- Closes the grease-filled gear case on a robot's elbow and carries three cable brackets.
- Datum: wheel shaft at (0, 0); the motor shaft is at (-45.2, -72) mm, seen from inside the case with the second number up.
- The case's rim is the band round two 96 mm circles on these shafts; its opening is the band round two of 73 mm.
- The rim has eight M4 threads, 42 mm from a shaft. At the wheel they stand ±70° and ±143° from the line to the motor. At the motor they stand ±37° and ±110° from that line carried on.
- Turning screw heads come within 1.2 mm of the joint face.
- Brackets, 4 mm thick, each held by two M4 x 10 screws set 8 mm above and below (-59, -70), (-31, -7) and (-12, -12).
- Old grease leaves by an M6 outlet at (27, -10).
- Loads: cable pull only. Grinding dust outside.
- 1,500 a year.

What decides the thickness is the thread for the brackets. The M4 x 10 screws pass through 4 mm of bracket and have 6 mm left. A 6 mm plate uses all of that, and no screw end reaches the heads that turn 1.2 mm behind it.

The lid is flat with a simple outline, so it is laser cut from 5052 plate. It is then drilled and tapped in a jig, which keeps the hole pattern true to the case. The outline follows the case's rim and gives an 11.5 mm wide joint for sealant. At the four screws beside the straight edges, only 0.7 mm of it is left between the hole and the opening, so the heads of these screws are bedded in sealant too.

The eight fixing holes are countersunk to 9 mm. Flush heads leave the whole outer face flat for the bracket feet. The six bracket threads and the M6 grease outlet go right through, so the screws are set with a sealing thread locker.

The part in build123d (millimetres):

```python
"""Gear lid, drawn as seen from outside, with the joint face at z = 0. The wheel shaft is at (165, -222) and y runs down: the brief's (u, v) is at (165 + u, -222 - v) here."""

import math
from collections import namedtuple
from build123d import *

OFFSET = 250
STOCK = 3
LEAD = 0.5
PITCH = {3: 0.5, 4: 0.7, 5: 0.8, 6: 1, 8: 1.25, 10: 1.5, 12: 1.75, 16: 2}
CLEAR = {3: 3.4, 4: 4.5, 5: 5.5, 6: 6.6, 8: 9, 10: 11, 12: 13.5, 16: 18}
J4_PINION = (165, OFFSET - 28)  # the wheel shaft, with the second number still up; flipped() turns it over
Mesh = namedtuple("Mesh", "module pinion wheel")
J4_MESH = Mesh(1, 24, 48)
IDLER_TEETH = 49


def up(z, x=0, y=0):
    return Plane((x, y, z), (1, 0, 0), (0, 0, 1))


def flipped(points):
    """The same points as seen from the opposite face."""
    return [(p[0], -p[1], *p[2:]) for p in points]


def polar(r, angle, about=(0, 0)):
    return about[0] + r * math.cos(math.radians(angle)), about[1] + r * math.sin(math.radians(angle))


def centres(mesh):
    return mesh.module * (mesh.pinion + mesh.wheel) / 2


def outline(corners):
    """A face through corners (u, v) or (u, v, radius)."""
    if isinstance(corners, Face):
        return corners
    if sum(a[0] * b[1] - a[1] * b[0] for a, b in zip(corners, corners[1:] + corners[:1])) < 0:
        corners = corners[::-1]
    points, turns = [Vector(*c[:2]) for c in corners], []
    for k, (p, corner) in enumerate(zip(points, corners)):
        a, b = (points[k - 1] - p).normalized(), (points[(k + 1) % len(points)] - p).normalized()
        r, half = corner[2] if len(corner) > 2 else 0, math.radians(a.get_angle(b)) / 2
        turns.append((p + a * r / math.tan(half), p + (a + b).normalized() * (r / math.sin(half) - r), p + b * r / math.tan(half)) if r else (p,))
    edges = []
    for turn, following in zip(turns, turns[1:] + turns[:1]):
        if len(turn) > 1:
            edges.append(Edge.make_three_point_arc(*turn))
        if (following[0] - turn[-1]).length > 1e-6:
            edges.append(Edge.make_line(turn[-1], following[0]))
    return Face(Wire(edges))


def belt(a, ra, b, rb):
    """The face that a belt round two circles encloses."""
    way, open_ = math.degrees(math.atan2(b[1] - a[1], b[0] - a[0])), math.degrees(math.acos((ra - rb) / math.dist(a, b)))
    first, second = [polar(ra, way + t, a) for t in (open_, 180, -open_)], [polar(rb, way + t, b) for t in (-open_, 0, open_)]
    return Face(Wire([Edge.make_three_point_arc(*first), Edge.make_line(first[2], second[0]), Edge.make_three_point_arc(*second), Edge.make_line(second[2], first[0])]))


def prism(plane, shape, height):
    return Solid.extrude(plane * outline(shape), plane.z_dir * height)


def spun(plane, points):
    """A body of revolution about the plane's normal, through (radius, height) or (radius, height, corner radius)."""
    return plane * Solid.revolve(Plane.XZ * outline(points), 360, Axis.Z)


CENTRE = ((0, 0),)
Bore = namedtuple("Bore", "d depth at top fit island led", defaults=(CENTRE, 0, False, 0, False))  # fit: H7, chamfered at top unless it is led by a slightly wider bore; island: a spigot left in its middle
Pocket = namedtuple("Pocket", "shape depth")
Drill = namedtuple("Drill", "d depth at top sink", defaults=(CENTRE, 0, 0))
Tap = namedtuple("Tap", "d depth at top", defaults=(CENTRE, 0))
Ream = namedtuple("Ream", "d depth at top", defaults=(CENTRE, 0))
HEADROOM, POINT = 18, math.tan(math.radians(20))  # cleared above each face; cone of a 140 degree drill


def pilot_hole(f):
    """Diameter and full depth of the hole that is drilled for a feature."""
    if isinstance(f, Tap):
        return round(f.d - PITCH[f.d] + 0.01, 1), f.depth + 2 * PITCH[f.d]
    return (f.d - 0.2, f.depth + 1) if isinstance(f, Ream) else (f.d, f.depth)


def cutter(f):
    """Half the section of what a round feature takes away."""
    r = f.d / 2
    if isinstance(f, Bore) and f.island:
        inner = f.island / 2
        return [(inner - LEAD, HEADROOM), (r, HEADROOM), (r, -f.depth), (inner, -f.depth), (inner, -f.top - LEAD), (inner - LEAD, -f.top)]
    if isinstance(f, Bore):
        mouth = [(r + LEAD, HEADROOM), (r + LEAD, -f.top), (r, -f.top - LEAD)] if f.fit and not f.led else [(r, HEADROOM)]
        return [(0, HEADROOM), *mouth, (r, -f.depth), (0, -f.depth)]
    (d, depth), top = pilot_hole(f), STOCK - f.top
    if isinstance(f, Drill):
        wall = [(f.sink / 2, top), (f.sink / 2, -f.top), (r, r - f.sink / 2 - f.top)] if f.sink else [(r, top)]
    else:
        wall = [(r, top), (r, -f.top - f.depth), (d / 2, -f.top - f.depth)]
    return [(0, top), *wall, (d / 2, -f.top - depth), (0, -f.top - depth - POINT * d / 2)]


def machine(sides):
    """Cuts the features from the part that is being built."""
    for plane, features in sides.values():
        for f in features:
            if isinstance(f, Pocket):
                add(prism(plane.offset(-f.depth), f.shape, f.depth + HEADROOM), mode=Mode.SUBTRACT)
            else:
                add([plane * spun(up(0, *p), cutter(f)) for p in f.at], mode=Mode.SUBTRACT)


Sheet = namedtuple("Sheet", "thickness shape cutouts bends", defaults=((), ()))  # bends: (y of the line, angle), inner radius of one thickness
K_FACTOR = 0.38
FOOT_SCREWS = [(-8, 0), (8, 0)]


def spots(place, points):
    return [tuple((place * Pos(*p)).position)[:2] for p in points]


J4_MOTOR_Z = 150
TO_IDLER, TO_MOTOR = J4_MESH.module * (J4_MESH.wheel + IDLER_TEETH) / 2, centres(J4_MESH) + J4_MESH.module * IDLER_TEETH
TRAIN_ANGLE = 180 + math.degrees(math.asin((J4_PINION[1] - J4_MOTOR_Z) / TO_MOTOR))
J4_IDLER_AT, J4_MOTOR_AT = polar(TO_IDLER, TRAIN_ANGLE, J4_PINION), polar(TO_MOTOR, TRAIN_ANGLE, J4_PINION)
LID_SCREWS = [polar(42, TRAIN_ANGLE + a, about) for about, angles in ((J4_PINION, (-70, 70, 143, 217)), (J4_MOTOR_AT, (-110, -37, 37, 110))) for a in angles]
PLUG_PLATE_AT = Pos(153, -210) * Rot(0, 0, -90)
J4_OUTLET = (192, -212)
LID_BRACKETS = [Pos(x, -z) * Rot(0, 0, 90) for x, z in ((106, 152), (134, 215))]
CASE_WHEEL, CASE_IDLER, CASE_MOTOR = flipped([J4_PINION, J4_IDLER_AT, J4_MOTOR_AT])
GEAR_CASE = belt(CASE_WHEEL, 48, CASE_MOTOR, 48)
GEAR_LID = Sheet(6, GEAR_CASE, [])
GEAR_LID_SIDES = {"outside": (up(GEAR_LID.thickness), [Drill(CLEAR[4], 7, flipped(LID_SCREWS), sink=9), Tap(4, 9, [p for place in (*LID_BRACKETS, PLUG_PLATE_AT) for p in spots(place, FOOT_SCREWS)]), Tap(6, 9, [J4_OUTLET])])}
sheet = GEAR_LID
sides = GEAR_LID_SIDES

t = sheet.thickness
with BuildPart() as flat:
    add(prism(up(0), sheet.shape, t))
    if sheet.cutouts:
        add([prism(up(0), c, t) for c in sheet.cutouts], mode=Mode.SUBTRACT)
    machine(sides or {})
with BuildPart() as part:
    add(flat.part)
    for y, angle in sheet.bends:
        way, allowance = math.copysign(1, y), math.radians(abs(angle)) * t * (1 + K_FACTOR)
        begin = y - way * allowance / 2
        hinge = Axis((0, begin, 2 * t if angle > 0 else -t), (math.copysign(1, way * angle), 0, 0))
        leg = flat.part.split(Plane((0, begin + way * allowance, 0), z_dir=(0, way, 0)))
        split(bisect_by=Plane((0, begin, 0), z_dir=(0, -way, 0)))
        revolve([f for f in part.faces().filter_by(Axis.Y) if abs(f.center().Y - begin) < 1e-4], hinge, abs(angle))
        add(leg.translate((0, -way * allowance, 0)).rotate(hinge, abs(angle)))

result = part.part
```
